The grease plug of a wheel's gearing sits in a round recess in the middle of the wheel's outer face. A cap has to cover it and keep dirt off.
- Recess: 24 mm across, 4 mm deep. A groove 25.2 mm across runs round its wall, from 0.2 to 1.5 mm above the floor.
- Plug: its head is 7.6 mm across, 6 mm off centre, and stands 1.2 mm above the floor.
- A notch in the recess's rim, 4 mm wide and 1.5 mm deep, lets a blade in.
- The cap must not stand out of the recess. It goes in by hand and comes out with the blade, without harm, whenever the plug is opened.
- It turns with the wheel at 150 rpm, in dust and washing spray.
- 1,000 a year.

A cap that is pushed in by hand and prised out again has to give, so I mould it in TPE, in a two-part mould that parts on the bead.

It is a shallow cup, open toward the recess floor and 4 mm high, so it ends flush with the wheel's face. The skirt is 24.4 mm across in a 24 mm recess and stays lightly squeezed. A bead at its foot, 25 mm across and 1.5 mm high, snaps into the groove; on the way in it is pressed together by 1 mm. The bead's leading edge has a 0.7 mm chamfer to start it.

The top is 1.6 mm thick, which leaves 2.4 mm of room inside, twice the height of the plug's head. The inside is 20.8 mm across, so the head clears the skirt as well.

CAD program (FreeCAD, mm):

```python
"""Centre cap."""

import FreeCAD as App
import Part
from FreeCAD import Vector

CAP_D, CAP_H, CAP_WALL, CAP_GRIP, CAP_BEAD = 24, 4, 1.6, 0.4, 0.5

bead_r = CAP_D / 2 + CAP_BEAD
grip_r = (CAP_D + CAP_GRIP) / 2
bore_r = CAP_D / 2 - CAP_WALL

outside = [
    Vector(bead_r - 0.7, 0, 0),
    Vector(bead_r, 0, 0.7),
    Vector(bead_r, 0, 1.5 - 0.3),
    Vector(grip_r, 0, 1.5),
    Vector(grip_r, 0, CAP_H),
]
inside = [
    Vector(0, 0, CAP_H),
    Vector(0, 0, CAP_H - CAP_WALL),
    Vector(bore_r, 0, CAP_H - CAP_WALL),
    Vector(bore_r, 0, 0),
]

# Half the section of the cap, revolved about z
section = Part.Face(Part.makePolygon(outside + inside + outside[:1]))
result = section.revolve(Vector(0, 0, 0), Vector(0, 0, 1), 360)
Part.show(result)
```
